At each corner of an open robot frame, a wheel module's plate rests on the side member and on a short second member. Please design the short one. Measure from the outer face of the 20 x 20 mm long member, against which it butts at right angles with the tops flush.

The plate covers its top from 96 to 184 mm, with two M5 bolts on its middle line at 106 and 174 mm. Two angle brackets, one on each side, tie it to the long member. Their M5 holes are 22 mm from the datum, and they have locating tabs 5.8 mm wide. The frame's joints use M5 hammer nuts for slot 6.

The worst load is 181 N upward, at 140 mm. People grip the free end when they lift the robot. It is used indoors and dry; we need 40 a year.

Nuts are wanted on the top and on both sides, so a 20 x 20 mm slotted profile in 6063-T6 does the whole job with no drilling. Its 6.2 mm slot mouths take the hammer nuts and guide the brackets' 5.8 mm tabs.

I cut it to 185 mm, which supports the plate over its full 88 mm width and ends 1 mm beyond it.

The bar stands out from the long member like a bracket. At its root the load gives 181 N x 140 mm = 25 N m. With a section modulus of about 710 mm³ that is 36 MPa, far below the alloy's yield of some 170 MPa. Under the load the bar bends by about 0.3 mm.

Sawing leaves sharp edges where hands go. At this length the piece fits a tumbler, which breaks the exposed edges in one go.

The model, in OpenSCAD:

```openscad
// Stub rail, along X with its top toward +Z. The origin is the middle of the bar;
// the long member's outer face, from which the brief measures, lies at x = -92.5.

$fn = 96;
eps = 0.01;

RAIL = 20;
RAIL_CORNER = 1.5;
RAIL_BORE = 4.2;
SLOT_MOUTH = 6.2;
SLOT_LIP = 1.6;
SLOT_W = 11;
SLOT_DEPTH = 6.1;
RAIL_WEB = 1.5;
SIDE_L = 830;
LONG_Y = 220;
STUB_L = SIDE_L / 2 - LONG_Y - RAIL / 2;

module rail_section() {
    half = RAIL / 2;
    web = RAIL_WEB / sqrt(2);
    lip = half - SLOT_LIP;
    floor_y = half - SLOT_DEPTH;
    flank = [
        [SLOT_MOUTH / 2, half + eps],
        [SLOT_MOUTH / 2, lip],
        [SLOT_W / 2, lip],
        [SLOT_W / 2, SLOT_W / 2 + web],
        [floor_y - web, floor_y]
    ];

    difference() {
        offset(r = RAIL_CORNER)
            square(RAIL - 2 * RAIL_CORNER, center = true);
        for (a = [0 : 90 : 270])
            rotate(a)
                polygon(concat(
                    [for (p = flank) [-p[0], p[1]]],
                    [for (i = [len(flank) - 1 : -1 : 0]) flank[i]]
                ));
        circle(r = RAIL_BORE / 2);
    }
}

length = STUB_L;

rotate([90, 0, 90])
    linear_extrude(height = length, center = true)
        rail_section();
```
